- Closes the front of a seed-metering housing on a farm drone and carries its circuit board.
- Datum: the top middle of the housing's front; x across, y inward, z up.
- The opening runs from x = −42 to 42 and z = −154.5 to −1.8.
- The side walls are 1.5 mm thick, with 3.3 mm holes for tapping screws at y = 7, z = −52 and −145.
- The board is 72 × 62 mm, centred at z = −94, with holes 63 × 53 mm apart. It needs 7 mm free in front of it.
- A motor ends at y = 9 between x = −16 and 21, z = −54 and −16.
- A 16 mm tube swings up from below and comes to rest pointing forward, its axis at x = 0, z = −139.5. Behind the cover it lies in a channel 21 mm wide that begins at y = 1.8.
- Splashed mud and rain; opened for service. 150 a year.

This is a thin lid with many small features on its back, so I print it in PA12 powder, lying on its face.

The plate is 1.5 mm thick and 83.2 × 151.9 mm, which leaves 0.4 mm round it. A rim 5 mm deep stiffens it and guides it into the opening. The screws come in from the sides, into four blocks behind the plate, so the front stays smooth and mud finds no screw heads there. Each block ends 0.2 mm short of the wall, which makes them 83.6 mm across in the 84 mm opening. Powder printing strays by about 0.3 mm, so the widest come to 83.9 mm and still go in. With only 0.05 mm a side, some covers would jam.

Four posts hold the board 8 mm off the plate, clear of its solder side. They are printed in place and take tapping screws directly, so the board comes out with the cover for service.

The notch for the tube is 18 mm wide, 1 mm clear on each side, with a round top on the tube's axis. It is open below because the tube arrives from there. The rim stops either side of it, 22 mm apart, to let the 21 mm channel reach the plate.

The part in CadQuery (millimetres):

```python
"""Cover. The red front, with the row board on its back and a notch for the folded tube. y = 0 is its face."""

import cadquery as cq

TAP_PILOT = 2.3
SKIN = 1.5  # thickness of the plate, its rim and the housing's walls
BOARD_INSET = 4.5
JOINT = -245  # the housing's top, on the scale of heights that FOLD_AT uses
HOUSING_W = 87
HOUSING_H = 156
HOUSING_TOP = 1.8
TUNNEL_W = 18
COVER_PLAY, COVER_RIM, COVER_SCREW_Y, COVER_SCREWS_Z = 0.4, 5, 7, (-52, -145)
ROW_BOARD, ROW_BOARD_Z, ROW_BOARD_LIFT = (72, 62), -94, 8
FOLD_AT = (0, 42, -384.5)


def back(y=0):
    """The plane at the depth y, seen from the front. Extrusions by a negative length go into the housing."""
    return cq.Workplane("XZ", origin=(0, y, 0))


def window(xs, zs, radius, depth):
    """A rounded rectangle, from the face to a depth."""
    return (
        back()
        .center(sum(xs) / 2, sum(zs) / 2)
        .rect(xs[1] - xs[0], zs[1] - zs[0])
        .extrude(-depth)
        .edges("|Y")
        .fillet(radius)
    )


def corners(x, y):
    return [(-x, -y), (x, -y), (-x, y), (x, y)]


def board_holes(size, y=0):
    return [(u, y + v) for u, v in corners(size[0] / 2 - BOARD_INSET, size[1] / 2 - BOARD_INSET)]


TUNNEL_Z = FOLD_AT[2] - JOINT


def tunnel(width, z, depth):
    """The arch in which the folded tube lies, with its axis at the height z."""
    return back().center(0, z - 20).slot2D(40 + width, width, 90).extrude(-depth)


w, low, high = HOUSING_W / 2 - SKIN - COVER_PLAY, SKIN + COVER_PLAY - HOUSING_H, -HOUSING_TOP - COVER_PLAY
rim_depth = SKIN + COVER_RIM

plate = window((-w, w), (low, high), 1.5, SKIN).cut(tunnel(TUNNEL_W, TUNNEL_Z, SKIN))
rim = (
    window((-w, w), (low, high), 1.5, rim_depth)
    .cut(window((SKIN - w, w - SKIN), (low + SKIN, high - SKIN), 1, rim_depth))
    .cut(tunnel(TUNNEL_W + 2 * SKIN + 1, TUNNEL_Z, rim_depth))
)
cover = plate.union(rim)

# screw blocks at the sides
inner, outer = w - 10, w + COVER_PLAY - 0.2  # 0.2 short of the housing's wall
blocks = (
    back(SKIN)
    .pushPoints([(s * (inner + outer) / 2, z) for s in (-1, 1) for z in COVER_SCREWS_Z])
    .rect(outer - inner, 8)
    .extrude(-(COVER_SCREW_Y + 4 - SKIN))
)
screw_holes = (
    cq.Workplane("YZ")
    .pushPoints([(COVER_SCREW_Y, z) for z in COVER_SCREWS_Z])
    .circle(TAP_PILOT / 2)
    .extrude(w + 1, both=True)
)
cover = cover.union(blocks).cut(screw_holes)

# posts for the row board
posts = board_holes(ROW_BOARD, ROW_BOARD_Z)
cover = cover.union(back(SKIN).pushPoints(posts).circle(6.5 / 2).extrude(-ROW_BOARD_LIFT))
cover = cover.cut(back(1).pushPoints(posts).circle(TAP_PILOT / 2).extrude(-(SKIN + ROW_BOARD_LIFT - 1)))

result = cover
```
